- Shows a robot's state by coloured light, visible all round its wrist.
- Datum: a shoulder on the tool flange, 90 mm across; heights are towards the wrist.
- Inside the ring: a collar of 84.7 mm with six slots, 8.6 mm wide and 60° apart, open down to the shoulder.
- A flat metal face closes the slots 3 mm above the shoulder.
- Lamps: on a board 63 mm across, 4 mm below the shoulder plane, near its rim and in line with the slots, shining upwards.
- The wrist's edge, 92 mm across, turns 8 mm above the shoulder. A 0.8 mm sliding ring on 2 mm foam, 84.2 × 88.6 mm, seals there and needs a seat.
- A 1 mm foam gasket, 85 × 88.6 mm, seals on the shoulder.
- IP54, coolant; no load but the foam's push.
- 1,000 a year.

The lamps sit inside the metal and the light is wanted outside, so ring and light guides are one moulding in a diffusing grade of polycarbonate. Six arms, 8 mm wide and 2.8 mm thick, run inward through the slots to a radius of 26 mm and end above the lamps.

The arms also hold the part. They lie between the shoulder and the metal face with 0.2 mm to spare, so the ring can neither turn nor lift and needs no screw.

The ring has an 85 mm bore, is 91 mm across and 7 mm high, which leaves a 1 mm seam to the wrist. Its upper face has a rebate 1.2 mm deep for the seam's foam, behind a 1 mm lip. A groove of 0.7 mm in the flat side takes the gasket and squeezes it by 30%. The mould parts on that flat side, and the ring's other walls and the arms have draft away from it. The lip's inner wall, 1.2 mm high, is drawn straight; it needs 1° too, which opens it by 0.02 mm at the top, before the mould is cut.

The part in FreeCAD (millimetres):

```python
"""Light ring. Six guides lead the light of the tool board's lamps out into the ring."""

import math

import FreeCAD as App
import Part
from FreeCAD import Vector

SEAM = 1
REBATE_DEPTH = 1.2
LIGHT_D, LIGHT_BORE, LIGHT_Z = 91, 85, -8
LIGHT_REBATE_D = 89
LIGHT_GROOVE_DEPTH = 0.7
GUIDE_W, GUIDE_T, GUIDE_R, GUIDE_ANGLES = 8, 2.8, 26, range(0, 360, 60)  # light guides


def spun(points):
    corners = [Vector(x, 0, z) for x, z in [*points, points[0]]]
    return Part.Face(Part.makePolygon(corners)).revolve(Vector(0, 0, 0), Vector(0, 0, 1), 360)


def light_groove():
    """Takes the gasket, and runs on under the light guides."""
    inner, outer = LIGHT_BORE / 2 - 0.2, LIGHT_REBATE_D / 2
    groove = spun([(inner, 0), (outer, 0), (outer - 0.05, LIGHT_GROOVE_DEPTH), (inner + 0.05, LIGHT_GROOVE_DEPTH)])
    groove.rotate(Vector(0, 0, 0), Vector(0, 0, 1), 30)  # the seam lies between two guides
    return groove


def light_guide():
    """The guide along +x, drawn in by 1 degree on all four sides."""
    end, half = LIGHT_BORE / 2 + 1, GUIDE_W / 2
    draft = GUIDE_T * math.tan(math.radians(1))
    guide = Part.makeWedge(GUIDE_R, 0, -half, -half + draft, GUIDE_R + draft,
                           end, GUIDE_T, half, half - draft, end - draft)
    guide.rotate(Vector(0, 0, 0), Vector(1, 0, 0), 90)  # the wedge narrows along y
    return guide


high, rebate = -LIGHT_Z - SEAM, LIGHT_REBATE_D / 2
ring = spun([(LIGHT_BORE / 2, 0), (LIGHT_D / 2 + 0.1, 0), (LIGHT_D / 2, high), (rebate, high), (rebate, high - REBATE_DEPTH), (LIGHT_BORE / 2 + 0.1, high - REBATE_DEPTH)])
guide = light_guide()
guides = [guide.rotated(Vector(0, 0, 0), Vector(0, 0, 1), angle) for angle in GUIDE_ANGLES]
ring = ring.multiFuse(guides).removeSplitter()
ring = ring.cut(light_groove()).removeSplitter()

result = ring
Part.show(result)
```
